Design the male contact for the vehicle side of a trailer adapter. Six go into each adapter, so we need 1.2 million a year, and the price of each one counts.

It enters a 3.5 mm spring contact in the car's socket. Measure from the rear face of the plastic base that carries it: the pin must reach 14 mm behind that face. The hole through the base is 3.58 mm in diameter and 4.2 mm long. The base is pushed on over the pins from their tips, so the part that slides through must pass freely, while the part left in the hole must grip. Plastic backs the pin's front end afterwards.

A flat link, 0.5 mm thick with a 1.5 mm hole, lies 4.9 mm ahead of the datum and must be fixed to the pin without solder. The current is up to 16 A, and each mating pushes with about 10 N. Allow for salt spray.

At 1.2 million a year the pin is cold headed from C260 brass wire, which wastes almost nothing; turning would cut away metal on every piece. The shape therefore has steps but no grooves. Nickel plating protects it.

Two diameters solve the assembly. The working length is 3.5 mm and passes the 3.58 mm hole with 0.08 mm to spare. The root, 4.9 mm long, is 3.6 mm and grips by 0.02 mm. A 0.3 mm cone joins them and leads the root into the hole. So light a fit is enough because plastic backs the pin's front end.

The tip is a full round of 1.75 mm radius, which finds the car's contact without scraping it.

At the other end a stud goes through the link and is riveted to a head of 2.1 × 0.4 mm. In the 1.5 mm hole it has 1.77 mm² of section, 9 A/mm² at full current.

The part in CadQuery (millimetres):

```python
"""Plug pin, drawn with its stud riveted over the link.

It is headed with a straight stud, 1.4 mm in diameter and 1.47 mm long.
The pin's axis is z, and ahead is +z. The datum, the rear face of the base, is at z = -31.
"""

import math

import cadquery as cq

PLUG_PIN_D, PLUG_PIN_X = 3.5, -45
BASE_BACK_X = -31
LINK_T = 0.5
LINK_X = -26.1
LINK_HOLE_D, HEAD_D, HEAD_H = 1.5, 2.1, 0.4  # a stud on each contact is riveted over its link
ROOT_D = 3.6
LEAD_IN = 0.3

r, root = PLUG_PIN_D / 2, ROOT_D / 2
head_x = LINK_X + LINK_T
end_x = head_x + HEAD_H
tip_mid = (r * math.sqrt(0.5), PLUG_PIN_X + r * (1 - math.sqrt(0.5)))

pin = (
    cq.Workplane("XZ")
    .moveTo(0, end_x)
    .lineTo(HEAD_D / 2, end_x)
    .lineTo(HEAD_D / 2, head_x)
    .lineTo(LINK_HOLE_D / 2, head_x)
    .lineTo(LINK_HOLE_D / 2, LINK_X)
    .lineTo(root, LINK_X)
    .lineTo(root, BASE_BACK_X)
    .lineTo(r, BASE_BACK_X - LEAD_IN)
    .lineTo(r, PLUG_PIN_X + r)
    .threePointArc(tip_mid, (0, PLUG_PIN_X))
    .close()
    .revolve(360, (0, 0), (0, 1))
)

result = pin
```
